This is the surface on which a stacker crane's fork carries its pallet. It moves out into the rack with the load.

From the plate's centre, with its underside as zero height:

- It lies on two steel bars, each 35 mm wide and 1,190 mm long. Their inner faces are 183 mm either side.
- Load: 1,000 kg on a flat-bottomed pallet, 1,200 mm long, spread over the plate. Nothing may stand above the surface.
- Two chain anchors hang beneath, 36 mm to one side and 572 mm toward one end, and the same diagonally opposite. Each pulls lengthwise with up to 2.4 kN.
- The chains run 1.8 mm below the underside, near the middle; the plate must not touch them.
- The gap between the rack's arms is 500 mm.
- Indoors. 40 a year.

Sag toward the chains and flush screws set the thickness. The plate is S355, 440 × 1,200 × 8 mm, laser-cut with 5 mm corners. Between the bars it spans 366 mm under 0.0186 N/mm². That gives 29 MPa and 0.5 mm of sag, out of the 1.8 mm available.

Twelve countersunk M10 screws fix it to the bars, six along each at 212 mm pitch. Their heads are 6.2 mm deep, so a 6 mm plate could not take them flush; 8 mm can. Each chain anchor hangs on two countersunk M6 screws, 22 mm apart.

The width covers both bars and leaves 30 mm to the rack's arms on each side. Screwing rather than welding keeps the plate flat, and lets it come off to reach the chains. The countersinks are cut after the laser.

The model, in FreeCAD:

```python
"""Fork top plate."""

import FreeCAD as App
import Part
from FreeCAD import Vector

SIDES = (-1, 1)  # either side of a centre line
CLEAR = {6: 6.6, 8: 9, 10: 11, 12: 13.5, 14: 15.5, 16: 17.5, 20: 22, 24: 25}  # ISO 273 clearance holes
SINK = 2.24  # ISO 10642 head over thread diameter
FORK_L = 1200
FORK_W = 440
TOP_T = 8
TOP_BAR_W = 35
TOP_BAR_X = 183
TOP_SCREW_Y = [212 * (k - 2.5) for k in range(6)]
LANE_X = 36
GRIP_Y = 572
GRIP_SCREWS = [(s * 11, 0) for s in SIDES]
Z = Vector(0, 0, 1)


def drill(part, d, depth, way, mouths):
    return part.cut([Part.makeCylinder(d / 2, depth, Vector(*mouth), way) for mouth in mouths])


def countersink(part, size, depth, way, mouths):
    """Clearance holes with seats for ISO 10642 screws."""
    part = drill(part, CLEAR[size], depth, way, mouths)
    return part.cut([
        Part.makeCone(SINK * size / 2, size / 2, (SINK - 1) * size / 2, Vector(*mouth), way)
        for mouth in mouths
    ])


TOP_SCREWS = [(s * (TOP_BAR_X + TOP_BAR_W / 2), y) for s in SIDES for y in TOP_SCREW_Y]
GRIPS = [(s * LANE_X, s * GRIP_Y) for s in SIDES]


def make_fork_top_plate():
    plate = Part.makeBox(FORK_W, FORK_L, TOP_T, Vector(-FORK_W / 2, -FORK_L / 2, 0))
    corners = [e for e in plate.Edges if e.BoundBox.ZLength > TOP_T / 2]
    plate = plate.makeFillet(5, corners)
    plate = countersink(plate, 10, TOP_T, -Z, [(x, y, TOP_T) for x, y in TOP_SCREWS])
    plate = countersink(plate, 6, TOP_T, -Z, [(x + dx, y + dy, TOP_T) for x, y in GRIPS for dx, dy in GRIP_SCREWS])
    return plate


result = make_fork_top_plate()
Part.show(result)
```
